This piece holds a wheel's gearmotor on the side of a robotic mower's plastic chassis and keeps water out. Zero is the chassis collar's outer face; distances count outward along the axle, in mm.

- Collar: bore 47.2, with a 51 seat 3 deep for an O-ring 46 x 2.5; four holes for 3.9 screws on a 68 circle, at 45°.
- Gearbox: 42 across, pilot 22 x 2, four M3 on a 36 circle, for screws driven from outside with heads 5.5 x 3, each on an aluminium sealing ring 3.5 x 6 x 1. Its 15 shaft ends in a hexagon that starts 17 from the gearbox face and must start at 33.
- To be housed on the shaft: a ball bearing 15 x 24 x 5 and a lip seal 15 x 24 x 5.
- Free room inside the wheel: radius 26 out to 20, from there narrowing evenly to radius 17 at 32.5. The wheel itself starts at 11.

Loads: 100 N across the axle at 31, and 8 N m of drive torque. Wet grass, hose. 40,000 a year.

The hexagon's position puts the gearbox face at 16 mm, outside the collar. The flange is therefore a cup: a 4 mm plate on the collar, a sleeve round the gearbox, a 4 mm floor that the gearbox is screwed to, and a nose for bearing and seal that ends at 31.5 mm.

The bearing's middle is then at 22.5 mm, only 8.5 mm from the wheel load, which spares the gearbox. The seal lies outside it. The M3 holes go through the floor, so the ring under each head keeps water out of them. The heads end at 24 mm and reach radius 20.8, where the wheel leaves 23.1.

A380 is die cast, which suits this cup at 40,000 a year. Casting alone is not accurate enough for a bearing, so the 24 mm seat and the gearbox's pilot are bored in one chucking and stay in line.

A 46.8 mm spigot centres the flange in the collar and carries the O-ring. The 8 N m loads each outer screw with 8,000 / (4 x 34) = 59 N across. Two flats on the plate make room for the die's gate.

CAD program (build123d, mm):

```python
"""Motor flange."""

from math import cos, radians, sin, tan
from build123d import *

CLEAR = 4.4
GEAR_D = 42
GEAR_PCD = 36
GEAR_PILOT = 22
FLANGE_T, FLANGE_DEPTH, FLANGE_NOSE, FLANGE_PCD, SPIGOT_D = 4, 16, 31.5, 68, 46.8
BEARING_D = 24


def polar(r, angle):
    return r * cos(radians(angle)), r * sin(radians(angle))


def peg(at, d, z0, z1, draft=0.5, on=Plane.XY):
    """A boss or a cored hole: d across at z0, narrower toward z1."""
    base = Plane((*at, z0), x_dir=(1, 0, 0), z_dir=(0, 0, z1 - z0))
    h = abs(z1 - z0)
    return on.location * (Solid.make_cone(d / 2, d / 2 - h * tan(radians(draft)), h, base) if draft else Solid.make_cylinder(d / 2, h, base))


def turned(profile, arc=360, start=0):
    """A body of revolution about z from (radius, z) points."""
    with BuildPart() as body:
        with BuildSketch(Plane.XZ):
            with BuildLine():
                Polyline(profile, close=True)
            make_face()
        revolve(axis=Axis.Z, revolution_arc=arc)
    return Rot(0, 0, start) * body.part


FLANGE_SCREWS = [polar(FLANGE_PCD / 2, a) for a in range(45, 360, 90)]
FLANGE_FLOOR = FLANGE_DEPTH + FLANGE_T
GEAR_SCREWS = [polar(GEAR_PCD / 2, a) for a in range(0, 360, 90)]
stock = 0

with BuildPart() as flange:
    with BuildSketch():
        Circle(30)
        with PolarLocations(FLANGE_PCD / 2 - 4, 4, 45):
            SlotOverall(19, 11)
        Rectangle(59.2, 70, mode=Mode.INTERSECT)  # flats for the die's gate
    extrude(amount=FLANGE_T, taper=2)
    add(turned([(0, -6), (SPIGOT_D / 2 - 0.5, -6), (SPIGOT_D / 2 - 0.15, -5), (SPIGOT_D / 2, 0), (SPIGOT_D / 2, 1), (25, FLANGE_T), (24.4, FLANGE_FLOOR), (14.9, FLANGE_FLOOR), (14.5, FLANGE_NOSE), (0, FLANGE_NOSE)]))
    seat, pilot = BEARING_D / 2 - stock, GEAR_PILOT / 2 + 0.05
    add(turned([(0, -6), (GEAR_D / 2 + 0.9, -6), (GEAR_D / 2 + 0.15, FLANGE_DEPTH), (pilot - stock, FLANGE_DEPTH), (pilot - stock * 1.5, FLANGE_FLOOR + stock), (seat - stock * 0.9, FLANGE_FLOOR + stock), (seat, FLANGE_NOSE - 0.5), (seat + 0.5 * (not stock), FLANGE_NOSE), (0, FLANGE_NOSE)]), mode=Mode.SUBTRACT)
    add([*[peg(at, CLEAR + 0.4, FLANGE_T + 1, -1, 2) for at in FLANGE_SCREWS], *[peg(at, 3.7, FLANGE_FLOOR + 0.1, FLANGE_DEPTH - 0.1, 2) for at in GEAR_SCREWS]], mode=Mode.SUBTRACT)

result = flange.part
```
